- Purpose: drive a lift's 42-tooth bronze wheel, module 1 and 10 mm wide, at 30 mm centre distance, and hold the load with power off.
- Datum: the wheel's middle; the motor is on the minus side.
- Bearings: an angular-contact pair, bore 12, from -59 to -43 mm, held by an M12 x 1 nut 9 mm high on its outer side; one ball bearing, bore 8, from 24.5 to 31.5 mm.
- Coupling: bore 8, from -115 to -85 mm; the motor's shaft reaches in to -102 mm.
- The worm enters through a 22 mm bore.
- Duty: up to 1,260 rpm, 0.16 N m rated, 100 N along the axis; double at peak.
- Greased, indoors.
- The shop cannot grind hardened threads.
- Quantity: 30 a year.

Holding without power calls for a shallow thread. One start of module 1 on an 18 mm pitch circle gives atan(1/18) = 3.2 degrees, and the same 18 mm gives the required centre distance: (42 + 18) / 2 = 30 mm.

A hardened thread would wear longer, but quenching can bow the shaft and the shop could not grind it true. I use 42CrMo4 sold at about 30 HRC, turn and thread it between collet and centre, grind the journals and lap the flanks.

The thread is 20 mm across, so it passes the 22 mm bore, and 24 mm long. On the motor side the shaft is 15 mm, just under the 15.5 mm thread root. That step is also the shoulder for the paired bearings. The 1 mm radii beside the thread ease the changes of section. The drive end stops at -98 mm, which leaves 13 mm inside the coupling and 4 mm to the motor's shaft.

CAD program (CadQuery, mm):

```python
"""Lift worm."""

import math
import cadquery as cq

BLEND_R = 1
EDGE = 0.3

SLIP = 0.03
SNUG = 0.007
COARSE_WORM = 1
WORM_QUOTIENT, PRESSURE_ANGLE, BACKLASH = 18, 20, 0.04  # the worm's pitch diameter, and what comes off its thread and off the wheel's teeth, in modules
THRUST_SPIGOT = 4
THRUST_PAIR = 2 * 8
HOUSING_LENGTH = 60
DRIVE_END = 25
GEARBOX_BACK, GEARBOX_NOSE = 34, -63
CAP_SPIGOT = 2
WORM_L = 24
LIFT_WORM_SEAT, LIFT_WORM_END = GEARBOX_NOSE + THRUST_SPIGOT, GEARBOX_BACK - CAP_SPIGOT - 0.5
LIFT_WORM_FLOAT = LIFT_WORM_END - 7


def turned():
    low = GEARBOX_NOSE - HOUSING_LENGTH + DRIVE_END
    shoulder, collar = LIFT_WORM_SEAT - 9, LIFT_WORM_SEAT + THRUST_PAIR
    drive_r, seat_r, collar_r, float_r = (8 - SLIP) / 2, 12 / 2, 15 / 2, (8 + SNUG) / 2
    worm_r, groove_r = COARSE_WORM * (WORM_QUOTIENT + 2) / 2, 10.4 / 2
    half = WORM_L / 2
    return (
        cq.Workplane("XZ")
        .moveTo(0, low)
        .lineTo(drive_r - EDGE, low)
        .lineTo(drive_r, low + EDGE)
        .lineTo(drive_r, shoulder)
        .lineTo(seat_r - EDGE, shoulder)
        .lineTo(seat_r, shoulder + EDGE)
        .lineTo(seat_r, LIFT_WORM_SEAT - 1)
        .lineTo(groove_r, LIFT_WORM_SEAT - 1)
        .lineTo(groove_r, LIFT_WORM_SEAT + 0.5)
        .lineTo(seat_r, LIFT_WORM_SEAT + 0.5)
        .lineTo(seat_r, collar)
        .lineTo(collar_r - EDGE, collar)
        .lineTo(collar_r, collar + EDGE)
        .lineTo(collar_r, -half - BLEND_R)
        .tangentArcPoint((collar_r + BLEND_R, -half), relative=False)
        .lineTo(worm_r - EDGE, -half)
        .lineTo(worm_r, -half + EDGE)
        .lineTo(worm_r, half - EDGE)
        .lineTo(worm_r - EDGE, half)
        .lineTo(seat_r + BLEND_R, half)
        .tangentArcPoint((seat_r, half + BLEND_R), relative=False)
        .lineTo(seat_r, LIFT_WORM_FLOAT - EDGE)
        .lineTo(seat_r - EDGE, LIFT_WORM_FLOAT)
        .lineTo(float_r, LIFT_WORM_FLOAT)
        .lineTo(float_r, LIFT_WORM_END - EDGE)
        .lineTo(float_r - EDGE, LIFT_WORM_END)
        .lineTo(0, LIFT_WORM_END)
        .close()
        .revolve(360, (0, 0, 0), (0, 1, 0))
    )


def worm_root_width(module):
    return module * (math.pi / 2 + BACKLASH - 2.5 * math.tan(math.radians(PRESSURE_ANGLE)))


def worm_thread(body, module, length):
    """One right-hand start, with its crest on +x at z = 0."""
    lead, root, over = math.pi * module, module * (WORM_QUOTIENT / 2 - 1.25), module * (WORM_QUOTIENT / 2 + 1.2)
    narrow = worm_root_width(module) / 2
    wide = narrow + (over - root) * math.tan(math.radians(PRESSURE_ANGLE))
    helix = cq.Workplane(obj=cq.Wire.makeHelix(lead, lead, root))
    groove = (
        cq.Workplane("XZ")
        .polyline([(root, -narrow), (over, -wide), (over, wide), (root, narrow)])
        .close()
        .sweep(helix, isFrenet=True)
    )
    turns = math.ceil(length / 2 / lead + 1)
    for k in range(-turns, turns):
        body = body.cut(groove.translate((0, 0, (k + 0.5) * lead)))
    return body


def make_lift_worm():
    return worm_thread(turned(), COARSE_WORM, WORM_L)


result = make_lift_worm()
```
